The door of our drying oven has a window with an outer safety pane. I need the piece that holds this pane in the door; one goes along its upper edge and one, turned round, along the lower. That is 4,000 a year.

Take the window's centre and the inner face of the door sheet as datum. The window is 222 x 196 mm. The pane is 246 x 220 x 4 mm, weighs 0.54 kg and has a 1 mm silicone seal on each face, each to be squeezed by 0.15 mm. The seals are glued to the pane, and the front one also to the door sheet. The seals' inner edge is 100 mm above the centre.

Two M3 weld studs, 6 mm long, stand at 75 mm either side and 121 mm up, placed within 0.3 mm. Their flanges are 4.5 mm across and 0.8 mm high. Each stud takes a washer, 7 mm across and 0.5 mm thick, and an M3 nut.

The hot inner glass, at about 130 °C, moves with the door's springs and can come within 8.8 mm of the door sheet. Nothing should show in the window, and metal must not touch the pane.

A strip folded to a Z holds the pane by its seal and needs no holes in the glass. It is laser-cut from 0.91 mm galvanised sheet, which needs no paint inside the door, and is 190 mm long.

The foot lies on the door sheet. Its 5.3 mm holes pass over the studs' flanges, and since the foot is thicker than the flanges are high, the nuts clamp the strip and not the flange. They do so through their 7 mm washers, which must not be left out: a nut of 5.5 mm across flats hardly covers the hole.

The lip stands 5.7 mm above the door sheet. Pane and seals measure 6 mm free, so tightening the foot down squeezes each seal by the 0.15 mm asked, whatever the torque. The strip's back is then 6.6 mm high, and the inner glass clears it by 2.2 mm.

The 0.15 mm holds for a pane of just 4 mm. Such glass may be 0.2 mm thinner or thicker, which alone makes it 0.05 to 0.25 mm a seal. A lip folded just 0.1 mm too high would not press the seals of a thin pane at all. It may therefore come out up to 0.2 mm lower than 5.7 mm, but not higher: with seals of a full 1 mm, those of a thin pane then keep at least 0.05 mm each, and those of a thick one get at most 0.35 mm.

The web passes 1.5 mm outside the pane's edge, which keeps metal off the glass, as the glued seals stop the pane from sliding. The lip covers 7.6 mm of the pane and ends 102.4 mm from the centre, hidden behind the window's border.

The part in OpenSCAD (millimetres):

```openscad
// Pane retainer. A Z strip over the pane's upper or lower edge, drawn at the upper one.
// x and z run from the window's centre, z up. y runs into the oven, and the door sheet's inner face lies at y = DOOR_IN, which is -34.79.

$fn = 96;
eps = 0.01;

SIDES = [-1, 1];
GA20 = 0.91;
GA18 = 1.21;
OVER_FLANGE_3 = 5.3;
DOOR_FRONT = -36;
DOOR_IN = DOOR_FRONT + GA18;
PANE_H = 220;
PANE_T = 4;
PANE_SEAL = 1;
PANE_SQUEEZE = 0.15;
PANE_Y = DOOR_IN + PANE_SEAL - PANE_SQUEEZE;
PANE_STUD_X = 75;
PANE_STUD_Z = 121;

half = PANE_STUD_X + 20;
web = PANE_H / 2 + 1.5;
back = PANE_Y + PANE_T + PANE_SEAL - PANE_SQUEEZE + GA20;
top = PANE_STUD_Z + 7;
bottom = web + GA20 - 10;

function arc(center, r, from, to, steps = $fn / 4) =
    [for (i = [0 : steps])
        let (a = from + (to - from) * i / steps)
        center + r * [cos(a), sin(a)]];

// The strip's section, y across and z up. Both bends have an inner radius of one thickness.
module section(t) {
    front_bend = [DOOR_IN + 2 * t, web + 2 * t];
    back_bend = [back - 2 * t, web - t];
    polygon(concat(
        [[DOOR_IN, top]],
        arc(front_bend, 2 * t, 180, 270),
        arc(back_bend, t, 90, 0),
        [[back - t, bottom], [back, bottom]],
        arc(back_bend, 2 * t, 0, 90),
        arc(front_bend, t, 270, 180),
        [[DOOR_IN + t, top]]
    ));
}

module retainer() {
    difference() {
        rotate([90, 0, 90])
            linear_extrude(2 * half, center = true)
                section(GA20);
        for (s = SIDES)
            translate([s * PANE_STUD_X, DOOR_IN - eps, PANE_STUD_Z])
                rotate([-90, 0, 0])
                    cylinder(d = OVER_FLANGE_3, h = GA20 + 2 * eps);
    }
}

retainer();
```
